Datum: the point below the motor's axis, in line with the two pedestals' faces on this part's side. X runs across the motor and Y away from the pedestals.

- The part carries one end of a strapped-down motor unit, on top of the two welded steel pedestals.
- Pedestal tops: 15 mm wide in X, centred at X = ±65, running from Y = 0 to Y = −45. A second seat needs the far half, so 22 mm of each is free.
- The strap is 42 mm wide, centred at Y = 21, with M6 bolts at X = ±56 and nuts underneath.
- A shim 136 × 40 mm lies under the strap and the motor.
- The motor must be able to move about 2 mm either way in X during alignment.
- Load: half of 1.7 kg, a torque of 1.1 N m about the motor's axis, and in a jam up to 360 N for a moment, up or down at the strap.
- Two needed, once; indoors.

The bolts at ±56 would come down on the pedestals' inner edges at 57.5 if the strap stood above them. So the seat reaches out beyond the pedestals, where the nuts hang free and a spanner gets at them.

I make it a flat laser-cut plate of S235, 3 mm thick. The main field is 138 × 42, just larger than the shim. A tongue 145 mm wide laps 20 mm onto both pedestals and matches their outer faces, which leaves edges for the weld.

In a jam, 360 N at 21 mm from the pedestals makes 7,560 N mm. Only 11.5 mm of the main field lies in line with each pedestal, and two such strips of 3 mm plate alone would see 7,560 / 34.5 = 219 MPa. S235 yields at 235 MPa, so the seat is to be tested in a jam.

The bolt holes are slots of 10 × 6.6 along X. An M6 bolt moves 2 mm either way in them, which is the sideways adjustment asked for.

The part in FreeCAD (millimetres):

```python
"""Motor seat. The origin is under the strap's middle, on the plate's underside, 21 mm out from the brief's datum; here +Y runs toward the pedestals."""

import FreeCAD as App
import Part
from FreeCAD import Vector

TUBE_H = 15
STRAP_W = 42
SEAT_T = 3
SEAT_L = 138
SEAT_LAP = 20
PEDESTAL_X = 65
BOLT_X, BOLT_HOLE, BOLT_SLOT = 56, 6.6, 10  # slots let the motor be lined up sideways


def seat_outline():
    x1 = SEAT_L / 2
    x2 = PEDESTAL_X + TUBE_H / 2
    y1 = STRAP_W / 2
    y2 = y1 + SEAT_LAP
    points = [
        Vector(-x1, -y1, 0),
        Vector(x1, -y1, 0),
        Vector(x1, y1, 0),
        Vector(x2, y1, 0),
        Vector(x2, y2, 0),
        Vector(-x2, y2, 0),
        Vector(-x2, y1, 0),
        Vector(-x1, y1, 0),
    ]
    return Part.Face(Part.makePolygon(points + points[:1]))


def bolt_slot(x):
    r = BOLT_HOLE / 2
    c = (BOLT_SLOT - BOLT_HOLE) / 2
    edges = [
        Part.LineSegment(Vector(x - c, -r, 0), Vector(x + c, -r, 0)).toShape(),
        Part.Arc(Vector(x + c, -r, 0), Vector(x + c + r, 0, 0), Vector(x + c, r, 0)).toShape(),
        Part.LineSegment(Vector(x + c, r, 0), Vector(x - c, r, 0)).toShape(),
        Part.Arc(Vector(x - c, r, 0), Vector(x - c - r, 0, 0), Vector(x - c, -r, 0)).toShape(),
    ]
    return Part.Face(Part.Wire(edges)).extrude(Vector(0, 0, SEAT_T))


seat = seat_outline().extrude(Vector(0, 0, SEAT_T))
for x in (-BOLT_X, BOLT_X):
    seat = seat.cut(bolt_slot(x))

result = seat
Part.show(result)
```
